- Carries a small toothed roller and presses it against a larger one, so that the pair grips cover film. The operator opens the pair by hand to thread film.
- Datum: the pivot, a fixed journal 5.95 mm across and 1.8 long under its head.
- Roller: 28.5 below the pivot, on a stud with a knurled 8 mm foot. Its 14 mm hub runs against the lever's face. The larger roller is ahead, and the teeth mesh 1.6 deep.
- Spring: a compression spring, 6 outside and 4.4 inside, 19.5 long when fitted. It pushes backward from a housing seat 4.5 behind and 26 above the pivot, with 10 to 13 N closed and up to 22 N open.
- Housing: a wall stands from 10 above the pivot upward, its rear face 8 behind the pivot. Only the spring's pocket is open.
- Film scraper: two M2.5 screws, 17 behind and 36.5 below, and 6.9 behind and 42.1 below.
- Indoors. 3,000 a year.

The spring's seat is inside the housing and the lever cannot pass through the wall, so the lever goes round it. From the pivot it runs backward below the wall, then up as an 8 mm wide post, 24 to 32 behind the pivot. Pushed back there, it swings the roller forward into mesh. The post is also the operator's thumb piece.

A finger 3 wide points forward from the post through the spring and keeps it in place. Its tip stops 2.7 short of the seat. That lets the lever open 5.9 degrees and moves the roller 2.9, enough to part teeth 1.6 deep, and then it acts as the stop.

The post's foot is the weakest place: 22 x 21/16 = 29 MPa in 1.5 mm sheet. Stainless 304 carries that easily and needs no coating.

Below the pivot the plate is wide enough to back the whole 14 mm hub and take the scraper's 2.7 holes. It is laser-cut flat, and the 6 mm pivot and 8 mm stud holes are reamed in a jig.

The model, in FreeCAD:

```python
"""Pinch lever."""

import math

import FreeCAD as App
import Part
from FreeCAD import Vector

T = 1.5  # levers and links
PIVOT_D = 6
MODULE, PEEL_TEETH, PINCH_TEETH = 0.8, 54, 26
PEEL = Vector(42, -1.5, 0)
PINCH = PEEL - Vector(MODULE * (PEEL_TEETH + PINCH_TEETH) / 2, 0, 0)
PINCH_PIVOT, PINCH_SEAT, PINCH_TIP, PINCH_SPRING_L = Vector(10, 27, 0), Vector(5.5, 53, 0), Vector(1.3, 53, 0), 19.5
FOOT_D = 8
SCRAPER, SCRAPER_ANGLE, SCRAPER_PITCH = Vector(-7, -9.5, 0), -29, 11.5


def polar(r, angle):
    return Vector(r * math.cos(math.radians(angle)), r * math.sin(math.radians(angle)), 0)


SCRAPER_SCREWS = [SCRAPER, SCRAPER + polar(SCRAPER_PITCH, SCRAPER_ANGLE)]


def outline(*corners):
    """A polygon with round corners; each corner is (x, y, radius)."""
    points, arcs = [Vector(cx, cy, 0) for cx, cy, _ in corners], []
    for k, (p, corner) in enumerate(zip(points, corners)):
        r = corner[2]
        back = (points[k - 1] - p).normalize()
        on = (points[(k + 1) % len(points)] - p).normalize()
        half = back.getAngle(on) / 2
        run = r / math.tan(half)
        middle = p + (back + on).normalize() * (r / math.sin(half) - r)
        arcs.append((p + back * run, middle, p + on * run))
    edges = []
    for k, (start, middle, end) in enumerate(arcs):
        edges.append(Part.Arc(start, middle, end).toShape())
        edges.append(Part.LineSegment(end, arcs[(k + 1) % len(arcs)][0]).toShape())
    return Part.Face(Part.Wire(edges))


def arm(a, b, r):
    """Two round ends and the tangents between them."""
    way = (b - a).normalize() * r
    side = Vector(-way.y, way.x, 0)
    return Part.Face(Part.Wire([
        Part.Arc(a + side, a - way, a - side).toShape(),
        Part.LineSegment(a - side, b - side).toShape(),
        Part.Arc(b - side, b + way, b + side).toShape(),
        Part.LineSegment(b + side, a + side).toShape(),
    ]))


def holes(d, *places):
    return [Part.makeCylinder(d / 2, T, p) for p in places]


x, y, _ = PINCH_SEAT - PINCH_PIVOT - Vector(PINCH_SPRING_L, 0, 0)
plate = outline((-30, 32.5, 2), (-32, 18, 10), (-32, -5, 4), (-22, -12, 3), (-22, -41, 3), (-3, -50, 3), (7.5, -34, 6), (6.5, 6, 6), (x, 5, 3), (x, 32.5, 2))
guide = arm(Vector(x - 2, y, 0), PINCH_TIP - PINCH_PIVOT, 1.5)  # guides the spring and stops the lever
lever = plate.extrude(Vector(0, 0, T)).fuse(guide.extrude(Vector(0, 0, T))).removeSplitter()
lever = lever.cut(
    holes(PIVOT_D, Vector(0, 0, 0))
    + holes(FOOT_D, PINCH - PINCH_PIVOT)
    + holes(2.7, *[p - PINCH_PIVOT for p in SCRAPER_SCREWS])
)

result = lever
Part.show(result)
```
